- Middle housing of a 200 W servo motor: holds the stator and leads its heat and 1.91 N m to the end brackets.
- Datum: front end face on the axis, y up.
- Steel stator core: 54.00 mm diameter, 29 long, enters from the rear, front face 9 mm behind the datum. It must stay gripped from 20 to 100 °C.
- Bracket spigots, 2 mm long: front 52.98, rear 53.89. Bracket faces 47.5 apart.
- Four M3 tie screws run through at (26, 15.5), repeated every 90°.
- Outside: within 60 mm square. M5 flange screws on a 70 mm circle at 45° need a straight key from behind.
- A board tab at the top, 16.8 wide, reaches 29.2 from the axis, 42.5 to 43.5 behind the datum.
- Just behind the tab, the power lead's three live pins, 0.8 thick, rise out through the wall to 33 from the axis: 44.3 behind the datum, at x up to ±5.6. The lead's earth core goes in behind them.
- Resin moulded inside later must not turn.
- Lead strap on top: M2 screws at x ±6.2, 37 behind the datum.
- 50,000 a year.

The outline is the same from end to end, so I saw it from an aluminium extrusion; the corner flutes for the key then cost no machining. Aluminium also carries the heat.

The bore is 53.91 mm, 0.09 tight on the core. Up to 100 °C aluminium outgrows steel by 11 × 10⁻⁶ × 80 × 54 = 0.048 mm, so 0.04 of grip is left. The front 9 mm is bored to only 53 mm. That leaves a step of 0.46 mm, which stops the core at its station, and it fits the front spigot with 0.02 of play.

The tie screws get 3.4 mm holes, with 1.6 mm of wall left to the bore. A 17 mm window, open to the rear, takes the board's tab with 0.2 of play and so keys the stator. It goes right through the wall to let the power lead's pins out and its earth core in. The live pins stand in resin there, 8.5 − 5.6 − 0.4 = 2.5 mm from the earthed frame. Two 13 mm notches in the sides fill with resin and stop it turning. The strap's M2 threads go right through the wall, which is about 3.8 mm thick there.

CAD program (FreeCAD, mm):

```python
"""Frame, drawn from its front end face, with Z to the rear and Y up.

Each ..._AT but FLUTE_AT is a distance behind the motor's mounting face, which lies 12 in front of that end face.
"""

import math

import FreeCAD as App
import Part
from FreeCAD import Vector

BODY = 60
FLUTE_AT, FLUTE_R, SHOULDER_R = 19.5, 5.5, 3
FRAME_AT = 12
REAR_AT = 59.5
SHOULDER_HOLE = (26, 15.5)  # a tie screw in every second shoulder
LEAD_IN = 0.4
CLEAR = {2: 2.4, 2.5: 2.9, 3: 3.4}
STATOR_D = 54
SHRINK = 0.09  # the aluminium frame keeps 0.04 of it at 100 C
STACK_AT = 21
LUG_AT, LUG_W, LUG_R, SEAM = 56.2, 13, 1.5, 0.3
FRONT_BORE = 53  # its step is the stack's stop
WINDOW_W, WINDOW_AT = 17, 53  # the connection board's tab keys the stator in it
SADDLE_AT = 49
SADDLE_SCREW = 6.2


def quartered(x, y):
    return [(x, y), (-y, x), (-x, -y), (y, -x)]


TIE_HOLES = quartered(*SHOULDER_HOLE)
SADDLE_SCREWS = [(side * SADDLE_SCREW, 0) for side in (1, -1)]
SADDLE_SEAT = Vector(0, BODY / 2, SADDLE_AT - FRAME_AT)


def section(*points):
    """Half of a round piece's section, from (radius, z) corners."""
    corners = [Vector(r, 0, z) for r, z in points]
    return Part.Face(Part.makePolygon(corners + corners[:1]))


def fluted():
    """The body's outline: a square with a flute in each corner, for the flange bolts and their key."""
    half, at = BODY / 2, FLUTE_AT
    shoulder = SHOULDER_R * (1 - math.sqrt(0.5))
    flute = FLUTE_R * (1 - math.sqrt(0.5))
    quarter = [
        (half, SHOULDER_R - at),
        (half, at - SHOULDER_R),
        (half - shoulder, at - shoulder),  # middle of the shoulder's arc
        (half - SHOULDER_R, at),
        (at + FLUTE_R, at),
        (at + flute, at + flute),  # middle of the flute's arc
        (at, at + FLUTE_R),
        (at, half - SHOULDER_R),
        (at - shoulder, half - shoulder),  # middle of the shoulder's arc
        (at - SHOULDER_R, half),
    ]
    edges = []
    for corner in zip(*[quartered(x, y) for x, y in quarter]):
        p = [Vector(x, y, 0) for x, y in corner]
        edges += [
            Part.LineSegment(p[0], p[1]).toShape(),
            Part.Arc(p[1], p[2], p[3]).toShape(),
            Part.LineSegment(p[3], p[4]).toShape(),
            Part.Arc(p[4], p[5], p[6]).toShape(),
            Part.LineSegment(p[6], p[7]).toShape(),
            Part.Arc(p[7], p[8], p[9]).toShape(),
        ]
    return Part.Face(Part.Wire(edges))


def frame_notch(width, start, x_from):
    """A notch along X that is open to the frame's rear end."""
    notch = Part.makeBox(BODY - x_from, width, REAR_AT - start + 2 * LUG_R,
                         Vector(x_from, -width / 2, start - FRAME_AT))
    return notch.makeFillet(LUG_R, [e for e in notch.Edges if e.BoundBox.XLength > BODY / 2])


length, bore, front, stop = REAR_AT - FRAME_AT, (STATOR_D - SHRINK) / 2, FRONT_BORE / 2, STACK_AT - FRAME_AT

frame = fluted().extrude(Vector(0, 0, length))
frame = frame.makeChamfer(SEAM, [e for e in frame.Edges if e.BoundBox.ZMax < 0.01])
frame = frame.cut(section((0, 0), (front + LEAD_IN, 0), (front, LEAD_IN), (front, stop), (bore, stop),
                          (bore, length - LEAD_IN), (bore + LEAD_IN, length), (0, length))
                  .revolve(Vector(0, 0, 0), Vector(0, 0, 1), 360))
for x, y in SADDLE_SCREWS:
    frame = frame.cut(Part.makeCylinder(2 / 2, BODY / 8, SADDLE_SEAT + Vector(x, 0, y), Vector(0, -1, 0)))  # tapped M2
for x, y in TIE_HOLES:
    frame = frame.cut(Part.makeCylinder(CLEAR[3] / 2, length, Vector(x, y, 0)))
frame = frame.cut(frame_notch(LUG_W, LUG_AT, -BODY))
window = frame_notch(WINDOW_W, WINDOW_AT, 0)
window.rotate(Vector(0, 0, 0), Vector(0, 0, 1), 90)
frame = frame.cut(window)  # way for the power lead

result = frame
Part.show(result)
```
